A small solar panel is carried in front of a buoy's hatch, with the hatch's latch partly behind its lower edge. Four of these parts hold the two apart. Datum: the hatch's outer face.

- Hatch: 20 mm polyethylene with 9 mm holes at the corners of a 300 × 236 mm rectangle.
- Panel: aluminium frame, 1.7 kg, with M6 inserts in its back at the same places. M6 screws come from inside the hatch.
- The latch's parts stand up to 35 mm from the hatch when slackened. Fingers need at least 10 mm more.
- A gust may pull or push on the panel with about 300 N in all.
- Salt spray and sun, for years.
- 240 a year.

Latch and fingers ask for at least 45 mm; I make the spacer 50 mm long. A tube round each screw is all that is needed, and it lets the screw clamp panel, spacer and hatch in one stack.

The hatch is the soft member. With a 20 mm outside diameter over the 9 mm hole, each spacer bears on 250 mm², so a screw pulling with 1 kN presses the plastic with 4 MPa. A 12 mm tube would press with 20 MPa and dig in. The 8 mm bore leaves 2 mm of play on the M6 screw, for the hatch's movement with heat.

Aluminium 6061-T6 suits the panel's own frame, so the two do not corrode each other. Thick-walled tube is sawn to length, tumbled to take off the burrs, and anodised.

The model, in build123d:

```python
"""Panel spacer."""

from build123d import *

SPACER_D = 20
SPACER_BORE = 8
SPACER_L = 50


def turned(outside, inside=None):
    """A solid about z from its outside and its bore, each as (diameter, z) from bottom to top."""
    inside = inside or [(0, outside[0][1]), (0, outside[-1][1])]
    with BuildPart() as body:
        with BuildSketch(Plane.XZ):
            Polygon(*[(d / 2, z) for d, z in outside + inside[::-1]], align=None)
        revolve(axis=Axis.Z)
    return body.part


outside = SPACER_D
bore = SPACER_BORE
length = SPACER_L

result = turned([(outside, 0), (outside, length)], [(bore, 0), (bore, length)])
```
